A bridge is driven by two belts, one at each side, joined by a cross shaft. I want one bracket that serves both sides, 3,000 a year. On the left it holds a NEMA 17 motor (42.3 mm square, pilot 22 mm, M3 on a 31 mm square). On the right it holds a ball bearing, 22 mm outside and 7 wide, pressed in.

Datum is the shaft's centre, x towards the front. The rail's shelf lies 41.7 mm below it. M4 screws come up through the shelf at x -10 and 4. Pins of 3 mm stand 3.5 mm proud at x -17 and 11, the second one relieved along x.

The bridge's rail block should strike the bracket at x 15.6, just above the shelf, as its rear stop. The belt pulls the shaft forward with about 70 N. The shaft must stand square to the rail.

Motor pilot and bearing share the 22 mm diameter, so one bored seat serves both sides. It is 7 mm deep, down to a lip of 1 mm with a 19 mm hole, against which the bearing is pressed. That makes the plate 8 mm thick. Four 3.4 mm holes take the motor's screws.

The head is 42 mm square. Below it a leg runs down to the shelf and ends in front at x 15.6, where its edge stops the rail block.

The belt's 70 N, acting 41.7 mm above the foot, tips the bracket with 2.9 N m. Two M4 threads, 11 mm deep, take about 95 N on the rear screw, little for an M4. The pin holes are 28 mm apart and set the direction.

I use 6061-T6. The blank is laser-cut, then the seat is bored and the foot milled square to the motor's face. Anodising follows, with the fits masked.

The model, in CadQuery:

```python
"""Drive bracket. Its seat takes a NEMA 17 pilot, or a 108 bearing down to the lip; its milled foot is dowelled square to the rail, and is the rear stop of the rail block."""

import math
import cadquery as cq

PITCH = {2: 0.4, 2.5: 0.45, 3: 0.5, 4: 0.7, 5: 0.8, 6: 1, 8: 1.25}
CLEAR = {2: 2.4, 3: 3.4, 4: 4.5, 5: 5.5}
DOWEL_D, DOWEL_L, DOWEL_FIT = 3, 10, 0.02  # ISO 2338; its holes are reamed so much under in one piece and over in the other
Y_TRAVEL = 353
OVERRUN = 1  # from the end of a travel to its hard stop, which so lies 2.5 beyond the point at which its switch trips
BRIDGE_X = 158
PLATE = 3
SHELF_Z = 560
SHELF_T = 6
SEAT_H = 0.5  # the milled land under a rail
RAIL_15 = {"block_l": 58.8, "block_h": 16}
Y_BLOCK_X = BRIDGE_X
Y_RAIL_Z = SHELF_Z + SEAT_H
HANGER_Z = Y_RAIL_Z + RAIL_15["block_h"] + PLATE
BELT_PITCH = 2
BELT_BACK = 0.38
TEETH = 20
PITCH_R = TEETH * BELT_PITCH / (2 * math.pi)
CLAMP_H = 16
SHAFT_X = -241
SHAFT_Z = HANGER_Z + CLAMP_H + BELT_BACK + PITCH_R
SEAT_FIT = -0.01
BEARING_W = 7
SEAT_LIP_D = 19
BRACKET_T = 8
BRACKET_HALF = 21
BRACKET_SCREW_X = (-251, -237)
BRACKET_DOWEL_X = (-258, -230)
MOTOR_HOLES = 31
MOTOR_PILOT = 22


def tapped_hole(m, thread):
    r = (m - PITCH[m]) / 2
    depth = thread + 3 * PITCH[m]
    return (
        cq.Workplane("XY")
        .polyline([(0, 0), (m / 2, 0), (m / 2, thread), (r, thread), (r, depth), (0, depth + 0.6 * r)])
        .close()
        .revolve(360, (0, 0), (0, 1))
    )


def dowel_hole(depth):
    r = (DOWEL_D + DOWEL_FIT) / 2
    sink = (DOWEL_D + 0.6) / 2
    return (
        cq.Workplane("XY")
        .polyline([(0, 0), (sink, 0), (r, sink - r), (r, depth), (0, depth + 0.6 * r)])
        .close()
        .revolve(360, (0, 0), (0, 1))
    )


toe = Y_BLOCK_X - Y_TRAVEL - RAIL_15["block_l"] / 2 - OVERRUN - SHAFT_X
foot_y = Y_RAIL_Z - SHAFT_Z

foot = (
    cq.Workplane("XY")
    .box(toe + BRACKET_HALF, -foot_y, BRACKET_T, centered=(False, False, True))
    .translate((-BRACKET_HALF, foot_y, 0))
)
bracket = (
    cq.Workplane("XY")
    .box(2 * BRACKET_HALF, 2 * BRACKET_HALF, BRACKET_T)
    .edges("|Z")
    .fillet(2)
    .union(foot)
    .faces(">Z")
    .workplane(origin=(0, 0, 0))
    .hole(SEAT_LIP_D)
    .rarray(MOTOR_HOLES, MOTOR_HOLES, 2, 2)
    .hole(CLEAR[3])
)

seat_r = (MOTOR_PILOT + SEAT_FIT) / 2
sink_r = (MOTOR_PILOT + 0.6) / 2
seat = (
    cq.Workplane("XZ", origin=(0, 0, -BRACKET_T / 2))
    .polyline([(0, 0), (sink_r, 0), (seat_r, sink_r - seat_r), (seat_r, BEARING_W), (0, BEARING_W)])
    .close()
    .revolve(360, (0, 0), (0, 1))
)
bracket = bracket.cut(seat)

for x in BRACKET_SCREW_X:
    bracket = bracket.cut(tapped_hole(4, 11).translate((x - SHAFT_X, foot_y, 0)))
for x in BRACKET_DOWEL_X:
    bracket = bracket.cut(dowel_hole(DOWEL_L - SHELF_T + 1).translate((x - SHAFT_X, foot_y, 0)))

result = bracket
```
